A gas line has two plastic hand knobs, one on its regulator and one on its purge valve. Each needs a threaded core that carries the knob's torque to an M10 × 1 steel screw.

- Datum: the underside of the knob's web. The plastic is moulded round the core, up to 8.5 mm above the datum and at most 21.3 mm across there.
- A lock nut, 16 mm across flats, tightens on the core's top, level with the plastic.
- At the end of travel the core lands on a steel bonnet 1.5 mm below the datum. The smaller bonnet offers a ring from 10 to 14.8 mm in diameter.
- A careless hand applies 5 N m. The screw turns that into as much as 4.2 kN at the stop, which the plastic must not carry.
- Temperature: −10 to 71 °C, in air.
- One core serves both knobs: 2,400 a year.

An M10 thread in plastic would creep under the lock nut, so the thread sits in brass C360. The core is turned, knurled and tapped in one run on the bar.

It is 10 mm long. The top of its 16 mm body is level with the plastic, so the lock nut clamps brass. The knurl passes the torque on: 5,000 / 8 = 625 N over 427 mm² is 1.5 MPa in the plastic.

The lower 1.5 mm is a 19 mm flange. It lies under the web, so the knob can't be pushed down over the core, and it is also the stop. Force goes from the bonnet through the flange and thread into the screw, past the plastic. On the smaller bonnet it presses with 4,200 / 93 = 45 MPa, which the brass bears.

The part in build123d (millimetres):

```python
"""Regulator insert, the core of both knobs; z = 0 is the flange's underside, 1.5 mm below the datum."""

from build123d import *

SCREW = 10
INSERT, INSERT_LONG, INSERT_FLANGE, INSERT_FLANGE_THICK = 16, 10, 19, 1.5


def rod(d, z0, z1, mode=Mode.ADD):
    with Locations((0, 0, (z0 + z1) / 2)):
        Cylinder(d / 2, abs(z1 - z0), mode=mode)


def bore(d, z0, z1):
    rod(d, z0, z1, Mode.SUBTRACT)


with BuildPart() as insert:
    rod(INSERT_FLANGE, 0, INSERT_FLANGE_THICK)
    rod(INSERT, 0, INSERT_LONG)  # knurled
    bore(SCREW, 0, INSERT_LONG)

result = insert.part
```
